- Job: the iron through the coil of a 200 V AC relay. It pulls an armature down and must hold it without buzzing through each zero of the current.
- Heights are from the yoke's upper face.
- Yoke: 1.4 mm sheet below that face, with a 4.1 mm hole that opens to 5.0 mm at the underside. The underside must stay flush.
- Bobbin: bore at least 5.8 mm, top 13.8 mm high and recessed to suit the core. The core has to hold it down.
- Armature: a flat plate that closes 14.9 mm high.
- Copper shading ring: 1.8 mm thick, hole 1.92 x 3.92 mm, band 1.5 mm wide. It goes on from above, is to enclose about two thirds of the pole, and must stay below the armature.
- 500,000 a year; no annealing available.

Cold-heading steel C10C suits a headed pin in these numbers: the tenon is extruded, and head and slotted pole are upset. The shank is 5.5 mm, an easy pass through the bobbin.

The pole is 2.0 x 7.7 mm, split by a 1.6 mm slot set off centre. That leaves 4.0 mm to carry the ring and 2.1 mm bare, so 66% is shaded. The slot clears the ring's 1.5 mm band by 0.1 mm.

Below the pole, the head spreads to 8.6 mm. It does three jobs: it leads flux into both parts of the pole, holds the bobbin down, and rests on the anvil while the 4.0 mm tenon is spun into the yoke's countersink. The ground pole face is therefore never struck. The head's top is 12.8 mm high, so a ring pressed down onto it ends at 14.6 mm, 0.3 mm under the armature. The face is ground flat before nickel plating.

The model, in OpenSCAD:

```openscad
// Core.

$fn = 96;
eps = 0.01;

YOKE_T = 1.4;
YOKE_BED_Y = -10.4;
HINGE_Y = 4.5;
CORE_D = 5.5;
TENON_D = 4.0;
CORE_SET_D = 5.0;
CORE_SINK = [[CORE_SET_D / 2, -YOKE_T], [TENON_D / 2, (CORE_SET_D - TENON_D) / 2 - YOKE_T]];  // spun flush
POLE_W = 2.0;
POLE_ENDS = [-4.1, 3.6];
POLE_R = 0.5;
SLOT_W = 1.6;
SLOT_Y = 0.7;
POLE_H = HINGE_Y - YOKE_BED_Y;
RING_T = 1.8;
RING_SUNK = 0.3;
RING_Z = POLE_H - RING_SUNK - RING_T;
HEAD_D = 8.6;
HEAD_RIM = 0.4;
HEAD_T = 1.1;
HEAD_CONE = [[CORE_D / 2, RING_Z - HEAD_T], [HEAD_D / 2, RING_Z - HEAD_RIM]];

// A solid of revolution about z, from corners [r, z].
module turned(profile) {
    rotate_extrude() polygon(profile);
}

function core_profile(tail, top) = concat(
    tail,
    [[TENON_D / 2, 0], [CORE_D / 2, 0]],
    HEAD_CONE,
    [[HEAD_D / 2, top], [0, top]]
);

tail = concat([[0, -YOKE_T]], CORE_SINK);

// pole, split for the shading ring
module pole() {
    translate([0, 0, RING_Z - eps])
        linear_extrude(POLE_H - RING_Z + eps)
            difference() {
                offset(r = POLE_R) offset(delta = -POLE_R)
                    translate([-POLE_W / 2, POLE_ENDS[0]])
                        square([POLE_W, POLE_ENDS[1] - POLE_ENDS[0]]);
                translate([0, SLOT_Y])
                    square([2 * POLE_W, SLOT_W], center = true);
            }
}

union() {
    turned(core_profile(tail, RING_Z));
    pole();
}
```
